- Presses a rubber cable grommet on to its seat, so that it seals and grips the cables.
- Datum: the grommet's centre and its upper face.
- Grommet: 154 mm across, 8 mm thick, soft NBR.
- Twelve cables come up through it, all within 58 mm of diameter, and some bend sideways soon after.
- Seat: four M6 threads on a 132 mm circle, at 45°, 135°, 225° and 315°; the grommet has matching holes.
- Load: the squeeze of four M6 screws, and tugs on the cables.
- Dust and oil mist from above.
- 100 a year.

Rubber under four bare screw heads would dish at the screws and lift between them, so the squeeze needs a stiff flat ring. The screws stand 93 mm apart in a straight line, and 5 mm of S235 bridges that.

The outside matches the grommet at 154 mm, which presses it right to its rim. The opening is 75 mm. That leaves 8.5 mm between its edge and the outermost cable, room for the leads that turn sideways, while the steel still covers a band almost 40 mm wide. Four 6.6 mm holes take the screws.

The outline is flat and has no fitted sizes, so it is cut by laser in one go, holes included, and painted.

CAD program (build123d, mm):

```python
"""Grommet ring. Squeezes the turret's grommet on to its seat and round the cables."""

import math
from build123d import *

def ring(d, count, first=0.0, spread=(0,)):
    """Places on a pitch circle; with spread, a group of holes at each place."""
    angles = [math.radians(first + 360 * k / count + off) for k in range(count) for off in spread]
    return [(d / 2 * math.cos(a), d / 2 * math.sin(a)) for a in angles]


CENTRE = [(0, 0)]
CLEARANCE = {3: 3.4, 4: 4.5, 5: 5.5, 6: 6.6, 8: 9, 10: 11, 12: 13.5, 16: 17.5}
CABLE_TUBE = 75
TURRET_GROMMET = 154
TURRET_GROMMET_BOLTS = ring(132, 4, 45)
GROMMET_RING_T = 5
SIDE = Plane.XZ.location


def cornered(points, radius=0):
    """A polygon through points (x, y) or (x, y, corner radius); a negative radius is a chamfer."""
    turning = sum(a[0] * b[1] - a[1] * b[0] for a, b in zip(points, points[1:] + points[:1]))
    with BuildSketch() as outline:
        Polygon(*[p[:2] for p in points[::1 if turning > 0 else -1]], align=None)
        for x, y, *own in points:
            if r := own[0] if own else radius:
                (fillet if r > 0 else chamfer)(outline.vertices().sort_by_distance((x, y, 0))[0], abs(r))
    return outline.sketch


def disc(d, at=(0, 0)):
    with BuildSketch() as outline:
        with Locations(at):
            Circle(d / 2)
    return outline.sketch


def turned(profile):
    """A body of revolution about z from points (radius, z) or (radius, z, corner radius)."""
    with BuildPart() as body:
        revolve(cornered(profile).moved(SIDE), Axis.Z)
    return body.part


def put(body, at=CENTRE, on=Pos(), mode=Mode.ADD):
    with Locations(*[on * Pos(x, y) for x, y in at]):
        add(body, mode=mode)


def prism(outline, z0, z1, on=Pos(), mode=Mode.ADD):
    extrude(outline.moved(on * Pos(0, 0, min(z0, z1))), abs(z1 - z0), mode=mode)


def bore(d, mouth, floor, at=CENTRE, on=Pos(), lead=0):
    """A round hole or spot face, with a lead-in chamfer at its mouth."""
    entry = [(d / 2 + lead, mouth), (d / 2, mouth + math.copysign(lead, floor - mouth))] if lead else [(d / 2, mouth)]
    put(turned([(0, mouth), *entry, (d / 2, floor), (0, floor)]), at, on, Mode.SUBTRACT)


with BuildPart() as clamp:
    prism(disc(TURRET_GROMMET) - disc(CABLE_TUBE), 0, GROMMET_RING_T)
    bore(CLEARANCE[6], GROMMET_RING_T, 0, TURRET_GROMMET_BOLTS)

result = clamp.part
```
